- One of twelve like pieces that close into the ball-shaped cage of a small indoor quadcopter.
- Datum: the ball's centre. The cage's middle surface has a radius of 132 mm. Neighbouring pieces' axes stand 63.4° apart.
- Each piece meets five others at 72° spacing, halfway, 31.7° from its own axis.
- A curved metal link bridges each meeting point: 28 long, 4.5 deep, 1.52 thick, with a 2.1 mm cross hole 10.5 mm to each side. It goes in from inside the ball.
- Propeller tips sweep to 116 mm from the centre. Nothing may exceed 150 mm.
- Loads: 250 N flat on the piece, and knocks at 3 m/s from any side, in dry halls.
- Any piece must come off alone, outward along its axis.
- 480 a year.

Five meeting points suggest a pentagon with five half legs. With its corners 20.1° from the axis, all struts of the ball are equal, 53.6 mm long.

Knocks come from every side, so I print it solid in PA12 powder, which is only a little weaker between its layers. The struts are 6.5 × 6 mm with 2.4 mm edges: 29 mm³ × 48 MPa gives 1.4 N m before yield. Openings are blended by 3.5 mm at the corners.

The legs end in flat butt faces, so nothing hooks behind a neighbour and the piece lifts straight off. Each leg has a slot 1.72 mm wide, open to the inside, with a lead-in. It leaves a 1.4 mm roof for the link to bear on. A 1.7 mm hole crosses leg and slot, and an M2 set screw forms its thread there. Hole and slot weaken the leg, so it swells 0.8 mm inward round them.

CAD program (build123d, mm):

```python
"""Cage module."""

import functools
import math
from build123d import *

def cos(angle):
    return math.cos(math.radians(angle))


def tan(angle):
    return math.tan(math.radians(angle))


SET_CLEAR = 2.1
SET_PILOT = 1.7
PRINT_PLAY = 0.2
LEAD_IN = 0.5
CAGE_D = 270
STRUT_W, STRUT_H, STRUT_EDGE, NODE_BLEND = 6.5, 6, 2.4, 3.5
SEAM_CHAMFER = 0.3
LINK_L = 28
LINK_H = 4.5
LINK_T = 1.52
LINK_PITCH = 21
LINK_ROOF = 1.4
SWELL_H, SWELL_EDGE, SWELL_PROUD = 4, 0.8, 0.8
SWELL_ROWS = ((5, 1, -0.5), (9.5, 0.1, SWELL_PROUD), (12.5, 0.1, SWELL_PROUD), (21, 1, -0.5))  # from the seam, depth under the flanks, height over the inner face
CAGE_R = (CAGE_D - STRUT_H) / 2
LINK_DROP = LINK_ROOF + (LINK_H - STRUT_H) / 2  # of a link's middle under the strut's
MODULE_TILT = math.degrees(math.atan(2))  # between the axes of two modules
HEXAGON_TILT = math.degrees(math.atan(3 - math.sqrt(5)))  # from a module's axis to a hexagon's
STRUT_ARC = 2 * math.degrees(math.asin(2 / math.sqrt(58 + 18 * math.sqrt(5))))
SEAM_TILT = MODULE_TILT / 2
NODE_TILT = SEAM_TILT - STRUT_ARC / 2
SIDE_TILT = math.degrees(math.atan(tan(NODE_TILT) * cos(36)))


def leg_place(module, leg, back=0):
    """On the centre line of a leg, so far back from its seam: X along it toward the seam, Z out of the ball."""
    return module * Rot(0, 0, 72 * leg) * Rot(0, SEAM_TILT - math.degrees(back / CAGE_R), 0) * Pos(0, 0, CAGE_R)


def cross_screw_place(module, leg):
    """In the middle of a leg, on the screw that passes through it and its link: Z along the screw."""
    return leg_place(module, leg, LINK_PITCH / 2) * Pos(0, 0, -LINK_DROP) * Rot(-90, 0, 0)


def opening(sides, half_angle, turn):
    """The pyramid that clears one opening of the cage; its sides stand parallel to the struts' middle planes."""
    top, depth = CAGE_R + 2 * STRUT_H, 7 * STRUT_H
    with BuildPart() as pyramid:
        with BuildSketch(Plane((0, 0, top), x_dir=(1, 0, 0), z_dir=(0, 0, -1))):
            RegularPolygon(top * tan(half_angle) - STRUT_W / 2 / cos(half_angle), sides, major_radius=False, rotation=turn)
        extrude(amount=depth, taper=half_angle)
        fillet([edge for edge in pyramid.edges() if abs((edge @ 0).Z - (edge @ 1).Z) > 1], NODE_BLEND)
    return pyramid.part


def along_strut(section, length):
    """A section on the XZ plane, carried along a strut's arc to both sides of that plane."""
    axis, arc = Axis((0, 0, -CAGE_R), (1, 0, 0)), math.degrees(length / CAGE_R)
    with BuildPart() as run:
        revolve(section.rotate(axis, -arc / 2), axis, arc)
    return run.part


def link_slot():
    """The slot for half a link, in a leg_place: open toward the ball's middle, with a lead-in and a round end."""
    half, roof, mouth = (LINK_T + PRINT_PLAY) / 2, STRUT_H / 2 - LINK_ROOF, -STRUT_H / 2 - SWELL_PROUD
    flank = [(half, roof), (half, mouth + LEAD_IN), (half + SEAM_CHAMFER, mouth - SEAM_CHAMFER)]
    with BuildSketch(Plane.XZ) as section:
        Polygon(*flank, *[(-x, z) for x, z in reversed(flank)], align=None)
    with BuildSketch(Plane.XZ) as end:
        Polygon(*flank, (0, flank[-1][1]), (0, roof), align=None)
    with BuildPart() as cap:
        revolve(end.sketch, Axis.Z, 180)
    with BuildPart() as slot:
        add(along_strut(section.sketch, LINK_L))
        with Locations(Pos(0, 0, -CAGE_R) * Rot(-math.degrees(LINK_L / 2 / CAGE_R), 0, 0) * Pos(0, 0, CAGE_R)):
            add(cap.part)
    return Rot(0, 0, 90) * slot.part


def leg_swell():
    """Fills out and deepens the inside of the first leg round its screw, which makes up for the hole and the slot."""
    with BuildPart() as swell:
        for back, under, proud in SWELL_ROWS:
            with BuildSketch(Plane(leg_place(Location(), 0, back) * Plane.YZ.location)):
                with Locations((0, -STRUT_H / 2 - proud)):
                    RectangleRounded(STRUT_W - 2 * under, SWELL_H, SWELL_EDGE, align=(Align.CENTER, Align.MIN))
        loft(ruled=True)
    return swell.part


@functools.cache
def make_cage_module():
    """Its legs butt on its neighbours'. With five screws out, any module lifts off along its own axis."""
    with BuildPart() as module:
        with BuildSketch(Plane.XZ):
            Circle(CAGE_R + STRUT_H / 2)
            Circle(CAGE_R - STRUT_H / 2, mode=Mode.SUBTRACT)
            Polygon((0, 0), (CAGE_D * tan(SEAM_TILT + 3), CAGE_D), (CAGE_D * tan(SIDE_TILT - 6), CAGE_D), align=None, mode=Mode.INTERSECT)
        revolve(axis=Axis.Z)
        add(opening(5, SIDE_TILT, 0), mode=Mode.SUBTRACT)
        with Locations(*[Rot(0, 0, 36 + 72 * k) * Rot(0, HEXAGON_TILT, 0) for k in range(5)]):
            add(opening(6, HEXAGON_TILT - SIDE_TILT, 30), mode=Mode.SUBTRACT)
        flanks = [face for face in module.faces() if face.geom_type not in (GeomType.SPHERE, GeomType.CONE)]
        skin = [edge for face in module.faces().filter_by(GeomType.SPHERE) for edge in face.edges()]
        fillet([edge for face in flanks for edge in face.edges() if edge in skin], STRUT_EDGE)

        # Butt faces of the legs
        legs = [leg_place(Location(), k) for k in range(5)]
        with Locations(*legs):
            Box(2 * STRUT_W, 2 * STRUT_W, 2 * STRUT_H, align=(Align.MIN, Align.CENTER, Align.CENTER), mode=Mode.SUBTRACT)
        ends = [face for face in module.faces().filter_by(GeomType.PLANE) if min((face.center() - leg.position).length for leg in legs) < 1]
        chamfer([edge for face in ends for edge in face.edges()], SEAM_CHAMFER)

        # On its inside each leg takes half a link, which bears on the slot's roof and on one cross screw
        with PolarLocations(0, 5):
            add(leg_swell())
        with Locations(*legs):
            add(link_slot(), mode=Mode.SUBTRACT)
        with Locations(*[cross_screw_place(Location(), k) * Pos(0, 0, STRUT_W / 2) for k in range(5)]):
            CounterSinkHole(SET_PILOT / 2, SET_CLEAR / 2, STRUT_W + 1, 90)
    return module.part


result = make_cage_module()
```
